Each landing leg of a 15 kg drone is a 20 mm tube that leans 20° from plumb, its top toward the middle. This socket fixes the tube's upper end to the flat underside of the body. The datum is the point where the tube's axis meets that underside; the tube's end lies 7 mm below it, along the axis. Two M3 threads open downward through the body's plate, plumb, 15 mm to either side of the datum, square to the lean. A clamp 112 mm below the underside also holds the tube sideways, so a hard landing brings this socket 110 N upward and about 170 N sideways, in the plane of the lean. The leg must come out for replacement with a hex key. It works outdoors, and we use 1,200 a year.

The awkward part is the angle: the tube leans 20° but the screws are plumb. I mill the socket from 6061 along the tube's axis first, then set it on an angle plate to cut the seat and the two screw holes at 20°. That makes the lean a matter of the fixture and not of the fitter.

The sleeve is 23.5 mm across with a 20.1 mm bore, so its wall is 1.7 mm, and it holds 22 mm of tube. A 1.2 mm slit through a lug on one side lets two M2.5 screws close it on the tube. Slackening them frees the leg's upper end without touching the body.

A 43 mm long flange reaches out to the two M3 screws. Their heads sit in flat counterbores 4 mm below the seat, since on the slanting flange a head would bear on one edge only.

The part in FreeCAD (millimetres):

```python
"""Strut socket. Along the strut, about the point where its axis meets the bottom plate."""

import math
import FreeCAD as App
import Part
from FreeCAD import Vector

M25, M3 = 2.5, 3
CLEAR = {M25: 2.7, M3: 3.2}
CLAMP_PLAY = 0.1  # tube in an open clamp; M2.5 pinch screws close it at 0.3 N m
LEAD_IN = 0.4  # chamfer at the mouth of the tube's bore
COUNTERBORE = 6
SLIT, SAW_D = 1.2, 40
PINCH_HALF, PINCH_ROOT_R = 4.5, 3.2  # the pinch lug's half width, and the fillet at its root
SHEET = 2
FLOOR_Z = 485
BELLY_Z = FLOOR_Z - SHEET
SPLAY = 20
FOOT_D = 31
SKID_Z = FOOT_D / 2
STRUT_D = 20
STRUT_FOOT, STRUT_L = 16.5, 474  # the tube's lower end, measured up the leg from the skid's axis, and its length
LEG_L = (BELLY_Z - SKID_Z) / math.cos(math.radians(SPLAY))
SLEEVE_D, SLEEVE_L, FLANGE_T, FLANGE_SCREW, FLANGE_EAR_R, FLANGE_SEAT = 23.5, 29, 6, 15, 6.5, 4
SLEEVE_LUG_TO, SLEEVE_LUG_L, SLEEVE_PINCH_X, SLEEVE_PINCH_Z, SLEEVE_SLIT_END = 17.6, 12.5, 14.8, (-25.8, -19.7), -21


def outline(corners):
    """A polygon in the XZ plane through corners (x, z) or (x, z, radius)."""
    points = [Vector(c[0], 0, c[1]) for c in corners]
    edges, ends = [], []
    for i, c in enumerate(corners):
        at = points[i]
        if len(c) > 2:
            r = c[2]
            back = (points[i - 1] - at).normalize()
            on = (points[(i + 1) % len(points)] - at).normalize()
            half = back.getAngle(on) / 2
            start, end = at + back * (r / math.tan(half)), at + on * (r / math.tan(half))
            mid = at + (back + on).normalize() * (r / math.sin(half) - r)
            ends.append((start, mid, end))
        else:
            ends.append((at, None, at))
    for i, (start, mid, end) in enumerate(ends):
        if mid is not None:
            edges.append(Part.Arc(start, mid, end).toShape())
        edges.append(Part.LineSegment(end, ends[(i + 1) % len(ends)][0]).toShape())
    return Part.Face(Part.Wire(edges))


def drill(at, along, d, depth):
    return Part.makeCylinder(d / 2, depth, at, along)


def lead_in(at, along, d):
    return Part.makeCone(d / 2 + LEAD_IN, d / 2 - LEAD_IN, 2 * LEAD_IN, at, along)


def pinch_hole(x, z):
    """Across a slit lug: clearance on the head's side, thread beyond the slit."""
    return [
        drill(Vector(x, 0, z), Vector(0, 1, 0), CLEAR[M25], PINCH_HALF),
        drill(Vector(x, 0, z), Vector(0, -1, 0), M25, PINCH_HALF),
    ]


def saw_cut(x, start, end):
    """What the slitting saw sweeps as its centre goes down from start to end, at x in the XZ plane."""
    r = SAW_D / 2
    a, b = Vector(x - r, 0, start), Vector(x + r, 0, start)
    c, d = Vector(x + r, 0, end), Vector(x - r, 0, end)
    return Part.Face(Part.Wire([
        Part.Arc(a, Vector(x, 0, start + r), b).toShape(),
        Part.LineSegment(b, c).toShape(),
        Part.Arc(c, Vector(x, 0, end - r), d).toShape(),
        Part.LineSegment(d, a).toShape(),
    ]))


def lugged_round(d, reach):
    """A round with a pinch lug out to reach along x."""
    r = d / 2
    cy = PINCH_HALF + PINCH_ROOT_R
    cx = math.sqrt((r + PINCH_ROOT_R) ** 2 - cy ** 2)
    centre = Vector(cx, cy, 0)  # of the fillet at the lug's root
    inward = centre * (-1 / centre.Length)
    on_round = inward * -r
    on_lug = Vector(cx, PINCH_HALF, 0)
    mid = centre + (inward + Vector(0, -1, 0)).normalize() * PINCH_ROOT_R

    def other(v):
        return Vector(v.x, -v.y, 0)

    tip = Vector(reach, PINCH_HALF, 0)
    return Part.Face(Part.Wire([
        Part.Arc(on_round, Vector(-r, 0, 0), other(on_round)).toShape(),
        Part.Arc(other(on_round), other(mid), other(on_lug)).toShape(),
        Part.LineSegment(other(on_lug), other(tip)).toShape(),
        Part.LineSegment(other(tip), tip).toShape(),
        Part.LineSegment(tip, on_lug).toShape(),
        Part.Arc(on_lug, mid, on_round).toShape(),
    ]))


SLEEVE_SAW_X = STRUT_D / 2 - 1.5 + SAW_D / 2
SLEEVE_FLOOR = STRUT_FOOT + STRUT_L - LEG_L
PLUMB = Vector(math.sin(math.radians(SPLAY)), 0, math.cos(math.radians(SPLAY)))  # the vertical, seen from a strut

section, slit = lugged_round(SLEEVE_D, SLEEVE_LUG_TO), saw_cut(SLEEVE_SAW_X, SLEEVE_SLIT_END, -3 * SLEEVE_L)
lug_top = SLEEVE_LUG_L - SLEEVE_L
side = outline([(-SLEEVE_D, 0), (-SLEEVE_D, -SLEEVE_L), (SLEEVE_LUG_TO, -SLEEVE_L, 3), (SLEEVE_LUG_TO, lug_top, 3), (SLEEVE_D / 2, lug_top, 2.6), (SLEEVE_D / 2, 0)])

p = section.translated(Vector(0, 0, -FLANGE_T)).extrude(Vector(0, 0, FLANGE_T - SLEEVE_L))
p = p.common(side.translated(Vector(0, -SLEEVE_D, 0)).extrude(Vector(0, 2 * SLEEVE_D, 0)))

flange_w = 2 * (FLANGE_SCREW + FLANGE_EAR_R)
flange = Part.makeBox(SLEEVE_D, flange_w, 2 * FLANGE_T, Vector(-SLEEVE_D / 2, -flange_w / 2, -FLANGE_T))
flange = flange.makeFillet(FLANGE_EAR_R + 3, [e for e in flange.Edges if e.BoundBox.ZLength > FLANGE_T])
p = p.fuse(flange).removeSplitter()

# the flange's top lies level against the bottom plate
above = Part.makeBox(100, 100, 50, Vector(-50, -50, 0))
above.rotate(Vector(0, 0, 0), Vector(0, 1, 0), SPLAY)
p = p.cut(above)

p = p.cut(drill(Vector(0, 0, SLEEVE_FLOOR), Vector(0, 0, -1), STRUT_D + CLAMP_PLAY, SLEEVE_L))
p = p.cut(lead_in(Vector(0, 0, -SLEEVE_L), Vector(0, 0, 1), STRUT_D + CLAMP_PLAY))
for s in (-1, 1):
    top = Vector(0, s * FLANGE_SCREW, 0)
    p = p.cut(drill(top + PLUMB, PLUMB * -1, CLEAR[M3], SLEEVE_L))
    p = p.cut(drill(top - PLUMB * FLANGE_SEAT, PLUMB * -1, COUNTERBORE, SLEEVE_L))
for z in SLEEVE_PINCH_Z:
    for hole in pinch_hole(SLEEVE_PINCH_X, z):
        p = p.cut(hole)
p = p.cut(slit.translated(Vector(0, -SLIT / 2, 0)).extrude(Vector(0, SLIT, 0)))

result = p.removeSplitter()
Part.show(result)
```
